Four 25 mm hard-chromed columns pull a press platen down to a table. Design the guide that holds one of them upright.

Datum is the table's top. The guide sits in a 32 mm bore through the 28 mm table. The platen's underside can come down to 125 mm above the table, so the guide must end below that. Stock parts to use: self-lubricating bronze bushes 25 x 28 x 30 mm, and a rod wiper 25 x 31 x 4 mm to keep moulding crumbs out.

With the platen shut at 130 mm, an injection nozzle pushes the mould sideways with 750 N. Assume the four columns share it equally. Travel is 145 mm per shot, without oil. 480 a year.

One column takes 188 N at 130 mm above the table, so the two bushes should stand well apart. The guide runs the full depth of the table and rises 88 mm, leaving 37 mm under the lowest platen. With bushes at both ends, their centres are 82 mm apart. The upper one then carries 188 × 143 / 82 = 328 N, or 0.44 MPa on 25 x 30 mm.

It is turned from C45 and nickel plated. The seat is 32 mm plus 0.05 mm of press. Above it the body steps out to 36 mm, and that 2 mm shoulder sets the height on the table.

A straight 28 mm bore takes both bushes. It is cut in the same chucking as the seat, so the column stands true to the table's bore. The 31 mm wiper recess, 4 mm deep, needs less accuracy and follows from the other end. Lead-in chamfers start the pressed parts straight. Pressing the guide into the table closes its 2 mm wall, and the lower bush with it, by about 0.04 mm. So both bushes are sized in line last, to 25.06 mm, or the column could bind.

The part in CadQuery (millimetres):

```python
"""Sleeve."""

import cadquery as cq

TABLE_T = 28
SLEEVE_D = 36
SLEEVE_H = 88
SLEEVE_SEAT = 32
BUSH_D = 28
WIPER_D = 31
WIPER_H = 4
SLEEVE_PRESS = 0.05
LEAD_IN = 0.5


def turned(points):
    """Revolves a half section (r, z) about z."""
    return cq.Workplane("XZ").polyline(points).close().revolve(360, (0, 0, 0), (0, 1, 0))


SLEEVE_OUTSIDE = [
    (SLEEVE_SEAT / 2 - 0.5, -TABLE_T),
    ((SLEEVE_SEAT + SLEEVE_PRESS) / 2, 1.5 - TABLE_T),
    ((SLEEVE_SEAT + SLEEVE_PRESS) / 2, 0),
    (SLEEVE_D / 2, 0),
    (SLEEVE_D / 2, SLEEVE_H - 0.5),
    (SLEEVE_D / 2 - 0.5, SLEEVE_H),
]
SLEEVE_INSIDE = [
    (WIPER_D / 2 + LEAD_IN, SLEEVE_H),
    (WIPER_D / 2, SLEEVE_H - LEAD_IN),
    (WIPER_D / 2, SLEEVE_H - WIPER_H),
    (BUSH_D / 2 + LEAD_IN, SLEEVE_H - WIPER_H),
    (BUSH_D / 2, SLEEVE_H - WIPER_H - LEAD_IN),
    (BUSH_D / 2, LEAD_IN - TABLE_T),
    (BUSH_D / 2 + LEAD_IN, -TABLE_T),
]


def make_sleeve():
    return turned(SLEEVE_OUTSIDE + SLEEVE_INSIDE)


result = make_sleeve()
```
